- Two of these, one ahead of the other, couple a syringe plunger to a toy forklift's carriage and guide it up and down.
- Datum: lower edge of the carriage's two cheeks, on the mast's middle line.
- Cheeks: 2.5 mm thick, inner faces 23.4 mm apart. Each has slots 9.2 mm high and 2.8 mm wide, centred 7 and 22 mm up.
- Plunger disc: 19.5 mm across, 1.5 mm thick, its middle 28.95 mm up. The sliders' inner faces are 14.5 mm apart, centred on it.
- Each slider runs in a gap of 3.0 mm, between a centre rail 10 mm wide and strips that begin 15 mm off the middle. Side walls stand at 17.5 mm. The rail is 2.5 mm board, free over 80 mm below a broad head, and bends easily; the strips stand on edge and are stiff.
- At the top of travel a fixed flange is 37.5 mm above the datum; at the bottom a plate lies at the datum.
- Loads on the pair: 16 N up, 50 N down, and a tilting couple of 1,730 N·mm.
- 60,000 a year.

The gap of 3.0 mm suits a plate of 2.5 mm with 0.25 mm of play on each face. I use laser-cut MDF, which runs board on board.

The body fills the 23.4 mm between the cheeks. It is 36.5 mm high, almost all the room there is, because height reduces the force of tilting on the rails: 1,730 / 36.5 = 47 N. But midway that would bend a rail by some 3 mm, so the strips must take most of the tilting. Two tabs on each side, 9 mm high, go through the cheeks and on past them. They reach 17.25 mm from the middle, so they also run along the strips and between the side walls. From the lowest tab edge to the highest is 24 mm, so the strips take 1,730 / 24 = 72 N, or 36 N a tab. That bends a tab with 36 × 1.9 / 9.4 = 7 N/mm²; MDF this thin is sure of 23 N/mm² (EN 622-5).

The plunger disc enters a slot 14 mm wide and 1.8 mm high. At the slider's inner face the disc is 13 mm wide, so it fits, and its rim ends flush with the outer face. With 0.3 mm of float it can both push and pull. At the top of travel the slider's top edge meets the rail's broad head, which gives less. If that edge took all the tilting, against the lowest tab edge 34 mm below it, the force would be 1,730 / 34 = 51 N. It would bend the plate at the slot with 51 × 8.4 / 9.8 = 44 N/mm², and the plate would break; to be tested. If it cracks, the top edge must come down from 36.5 to 31.5 mm: 1,730 / 29 = 60 N, and 60 × 3.5 / 9.8 = 21 N/mm². The 1.65 mm left above the slot still takes the upward pull, 8 N a slider, with 8 × 14 / 8 / 1.1 = 13 N/mm².

CAD program (FreeCAD, mm):

```python
"""Slider. Two of these hold the plunger disc between them and run on the rails; their tabs run along the strips and between the side walls.

Drawn flat, x across and y up; the brief's datum lies at y = 45.5 (CHEEK_Z).
"""

import FreeCAD as App
import Part
from FreeCAD import Vector

T = 2.5
SPINE_Y = 17.5
MAST_RING_Z = 109
BORE_LENGTH = 78
FLANGE_T = 1.6
PLUNGER_LENGTH = 86
THUMB_T = 1.5
THUMB_SLOT = 14
END_FLOAT = 0.3
MOUTH_Z = MAST_RING_Z - FLANGE_T / 2
MAST_DRAWN = 26.5
THUMB_Z = MOUTH_Z + BORE_LENGTH - MAST_DRAWN - PLUNGER_LENGTH
CHEEK_Y = 11.7  # cheek, strip and side wall lie side by side, and run free on the thickest board
CHEEK_Z = 45.5
SLIDE_PLAY = 0.25  # a side
SLIDER_TOP = 82
SLIDER_TAB = 9
SLIDER_TABS = (52.5, 67.5)


def plate(width, bottom, top):
    """A plate of thickness T, centred on x = 0."""
    return Part.makeBox(width, top - bottom, T, Vector(-width / 2, bottom, 0))


def corners(shape):
    """The edges through the thickness."""
    return [e for e in shape.Edges if abs(e.CenterOfMass.z - T / 2) < 0.01]


body = plate(2 * CHEEK_Y, CHEEK_Z, SLIDER_TOP)
body = body.makeFillet(1, [e for e in corners(body) if abs(e.CenterOfMass.y - CHEEK_Z) < 0.01])
body = body.makeFillet(2, [e for e in corners(body) if abs(e.CenterOfMass.y - SLIDER_TOP) < 0.01])

tabs = []
for z in SLIDER_TABS:
    tab = plate(2 * (SPINE_Y - SLIDE_PLAY), z - SLIDER_TAB / 2, z + SLIDER_TAB / 2)
    tabs.append(tab.makeFillet(1, corners(tab)))

slot_z = THUMB_Z + THUMB_T / 2
slot_height = THUMB_T + END_FLOAT
slot = plate(THUMB_SLOT, slot_z - slot_height / 2, slot_z + slot_height / 2)

result = body.multiFuse(tabs).cut(slot).removeSplitter()
Part.show(result)
```
